Piston for a double-acting air cylinder in a gripper. Datum: the face toward the cylinder's plug.

- Bore 30 mm, hard anodised; 6 bar on either side, 350 mm/s.
- The cylinder's two stops are 24.5 mm apart, and the travel must be 20 mm.
- On the plug side it lands on a rubber ring, 24 mm outside and 17 inside, with up to 2,000 N by estimate. The ring lies on the plug, is 2 mm thick and gives 0.9 mm at most, where the plug's rim stops the piston. On the rod side it lands on a bushing 16 mm across.
- An 8 mm rod, 7.94 mm as made, sits 2.6 mm deep in the rod side, held by a countersunk M4 screw from the plug side. An O-ring, 6 x 1, in the rod's own groove seals it in its seat. The screw's head must not stand proud.
- 1,000 a year.

Stops and travel leave exactly 4.5 mm of thickness, and the joint with the rod has to fit in it. The rod's seat takes 2.6 mm, so 1.9 mm remains, but the countersink needs 2.45 mm. A hub, 12 mm across and 1 mm high, supplies the rest. It enters the rubber ring's 17 mm hole as the piston lands, so it costs no travel. At its limit the ring is still 1.1 mm thick, which keeps the hub 0.1 mm off the plug.

One O-ring, 26 x 2, seals both ways. Its groove is 26.5 mm across, which leaves 1.75 mm for the 2 mm cord: a squeeze of 12.5%, kept low for little friction.

The rim is 29.9 mm, 0.05 mm clear of the bore all round.

I turn it from 6061-T6, which is light to stop at each end. Rod seat, rim and groove are cut in one chucking, so they run true.

CAD program (build123d, mm):

```python
"""Piston."""

from build123d import *

LEAD = 0.3  # lead-in at the mouth of the rod's seat
BORE_D = 30
ROD_D = 8
PISTON_T, PISTON_PLAY, PISTON_SEAT, PISTON_LEAD = 4.5, 0.1, 2.6, 0.3
PISTON_HUB_D, PISTON_HUB_L, PISTON_HOLE = 12, 1, 4.3
PISTON_GROOVE_D = 26.5
PISTON_GROOVE_W = 2.5
PISTON_LAND = 1.2
CSK_D = 9.2


def rounded(corners):
    """A face through corners (x, y, radius)."""
    with BuildSketch(mode=Mode.PRIVATE) as face:
        with BuildLine():
            Polyline([c[:2] for c in corners], close=True)
        make_face()
        for x, y, radius in corners:
            if radius:
                fillet(face.vertices().sort_by_distance((x, y, 0))[0], radius)
    return face.sketch


def section(points):
    """A half section (radius, z) to revolve about Z."""
    return Plane.XZ * rounded([(*p, 0)[:3] for p in points])


r, groove, hub = (BORE_D - PISTON_PLAY) / 2, PISTON_GROOVE_D / 2, PISTON_HUB_D / 2
low, high = PISTON_LAND, PISTON_LAND + PISTON_GROOVE_W
with BuildPart() as piston:
    revolve(section([(CSK_D / 2, -PISTON_HUB_L), (hub, -PISTON_HUB_L), (hub, 0), (r - PISTON_LEAD, 0), (r, PISTON_LEAD), (r, low), (groove, low), (groove, high),
                     (r, high), (r, PISTON_T - PISTON_LEAD), (r - PISTON_LEAD, PISTON_T), (ROD_D / 2 + LEAD, PISTON_T), (ROD_D / 2, PISTON_T - LEAD),
                     (ROD_D / 2, PISTON_T - PISTON_SEAT), (PISTON_HOLE / 2, PISTON_T - PISTON_SEAT), (PISTON_HOLE / 2, (CSK_D - PISTON_HOLE) / 2 - PISTON_HUB_L)]), Axis.Z)

result = piston.part
```
